Job: brace the upper front guard of the trencher back to the chassis. The guard's top is a level tube, 48.3 mm in diameter. The flat front face of the chassis is 1,310 mm behind that tube's centre line, at the same height. Two braces run straight back, square to both.

The guard may be pushed with 2 kN, which one brace should be able to take alone. People will also hang from the braces on deck, so allow 1 kN at mid-length. The machine goes to 400 m. Don't cut into the guard's tube. Quantity: two for the year's one machine.

The person hanging from it sets the size, not the push. A 42.4 × 4 mm tube has a section modulus of 4,240 mm³; 1 kN at the middle of 1.3 m gives 0.325 kN m and 77 MPa. As a strut it would buckle only at about 110 kN, against 2 kN.

The tube is a little narrower than the 48.3 mm one it meets, so its end can be coped to sit on it all round. The blank is sawn to 1,298 mm, which starts it 12 mm from the other tube's centre line. A 48.3 mm cut across that end then leaves a nearly full saddle for the weld. The other end is a plain square cut for the flat chassis.

Both ends weld shut. The sealed tube then carries 4 MPa × 21.2 / 4 = 21 MPa at 400 m, so no hole is needed. S355 is painted after welding.

CAD program (OpenSCAD, mm):

```openscad
// Guard stay.

$fn = 96;

BEAM = 250;
PORTAL_Y = [-1525, 2175];  // centres of the two portals
FRONT_Y = PORTAL_Y[0] - BEAM / 2;
GUARD_Y = -2960;
STAY_TUBE = 48.3;
COPE = 12;  // a coped tube ends this far from the axis of the tube that it meets
GUARD_STAY = [42.4, 4, FRONT_Y - GUARD_Y - COPE];  // diameter, wall, length
eps = 1;

// A length of tube along z.
module tube(d, wall, length) {
    linear_extrude(length)
        difference() {
            circle(d = d);
            circle(d = d - 2 * wall);
        }
}

difference() {
    tube(GUARD_STAY[0], GUARD_STAY[1], GUARD_STAY[2]);
    translate([0, 0, -COPE])
        rotate([0, 90, 0])
            cylinder(d = STAY_TUBE, h = GUARD_STAY[0] + 2 * eps, center = true);
}
```
